Over the seat of a small water valve goes a part that guides the disc, limits its lift and backs its spring. Heights count from the seat's underside. The seat has a ledge at 6 mm, a 23.6 mm neck up to 7.6 mm, and a 24.6 mm head that ends at 9 mm, where the disc rests. The disc is 23.6 mm wide and 3 mm thick, with a central pip 1.5 mm high, and should lift 3 to 4 mm. The spring, 10.4 mm outside and 8.8 inside, needs 12 mm when the valve is shut. The valve stands in a 32 mm bore whose end lies at 27.3 mm, with a central recess 10.5 mm wide and 3 mm deep. A wave washer, 10.2 x 16 mm, works there in a 0.8 mm gap. Peak flow is 1.3 l/s of water at up to 50 °C, at 20 strokes a second. Seat and cage should come out together, in 18,000 valves a year.

At 18,000 a year one moulding can do all these jobs. Acetal stands water and repeated knocks, and it springs enough to snap on.

A ring rests on the seat's ledge. Two nibs, 5 mm wide, catch 0.4 mm under the seat's head on each side. Four legs, about 4 mm wide, guide the disc with 0.25 mm or more of play. The windows between them are open along the axis, so the two mould halves meet in them without side slides.

The roof's underside is at 24 mm, which gives the spring its 12 mm. A post inside the spring ends at 17 mm, and the disc's pip meets it after 3.5 mm.

The top is at 26.5 mm and leaves the washer its 0.8 mm gap. A nose 3 mm high carries the washer and centres the cage in the recess. The outside stays within 30.8 mm, clear of the bore.

The part in OpenSCAD (millimetres):

```openscad
// Valve cage. A ring on the seat, four legs that guide the disc, and a post that stops it; z counts from under the seat.

$fn = 96;

VALVE_D = 32;
SEAT_STEP_D = 24.6;
SEAT_STEP = 6;
SEAT_H = 9;
SEAT_NECK_TOP = SEAT_STEP + 1.6;
NIB_W = 5;
BARB = 0.4;
DISC_D = 23.6;
DISC_T = 3;
DISC_PIP = [5, 1.5];
LIFT = 3.5;
CAGE_ROOF = 24;
CAGE_TOP = 26.5;
NOSE_H = 3;
WASHER_BORE = 10.2;
eps = 0.01;

// A round body about z, through points [diameter, z].
module turned(profile) {
    rotate_extrude()
        polygon([for (p = profile) [p[0] / 2, p[1]]]);
}

CAGE_BORE = SEAT_STEP_D + 0.5;
NIB_D = SEAT_STEP_D - 2 * BARB;
CAGE_INSIDE = [
    [CAGE_BORE, SEAT_STEP],
    [CAGE_BORE, SEAT_H - 0.3],
    [DISC_D + 0.65, SEAT_H + 0.5],
    [DISC_D + 0.5, 16],
    [19.5, CAGE_ROOF],
    [7, CAGE_ROOF],
    [6.6, SEAT_H + DISC_T + DISC_PIP[1] + LIFT],
];

// Two nibs under opposite windows, which snap into the seat's neck.
module cage_nibs() {
    crest = SEAT_NECK_TOP - 0.15;
    intersection() {
        turned([
            [CAGE_BORE + 0.6, SEAT_STEP],
            [CAGE_BORE - 0.2, SEAT_STEP],
            [NIB_D, crest - 0.4],
            [NIB_D, crest],
            [CAGE_BORE + 0.6, crest],
        ]);
        rotate(45)
            cube([VALVE_D, NIB_W, 2 * SEAT_H], center = true);
    }
}

nose = CAGE_TOP + NOSE_H;

// The windows narrow downwards by 1 degree a side, so the legs between them widen
draft = (nose - SEAT_H) * tan(1);

module legs() {
    rotate([90, 0, 0])
        linear_extrude(2 * VALVE_D, center = true)
            polygon([
                [-1.7, nose + eps],
                [1.7, nose + eps],
                [1.7, nose],
                [1.7 + draft, SEAT_H],
                [1.7 + draft, SEAT_H - eps],
                [-1.7 - draft, SEAT_H - eps],
                [-1.7 - draft, SEAT_H],
                [-1.7, nose],
            ]);
}

module window() {
    difference() {
        turned([
            [2 * 8.6, nose],
            [VALVE_D + 4, nose],
            [VALVE_D + 4, SEAT_H],
            [2 * (8.6 + draft), SEAT_H],
        ]);
        for (turn = [0, 90])
            rotate(turn) legs();
    }
}

module cage() {
    difference() {
        turned(concat(CAGE_INSIDE, [
            [2.8, CAGE_INSIDE[len(CAGE_INSIDE) - 1][1]],
            [4.4, nose],
            [WASHER_BORE - 0.6, nose],
            [WASHER_BORE - 0.4, CAGE_TOP],
            [23, CAGE_TOP],
            [VALVE_D - 2, 17],
            [VALVE_D - 1.2, SEAT_STEP],
        ]));
        window();
    }
    cage_nibs();
}

cage();
```
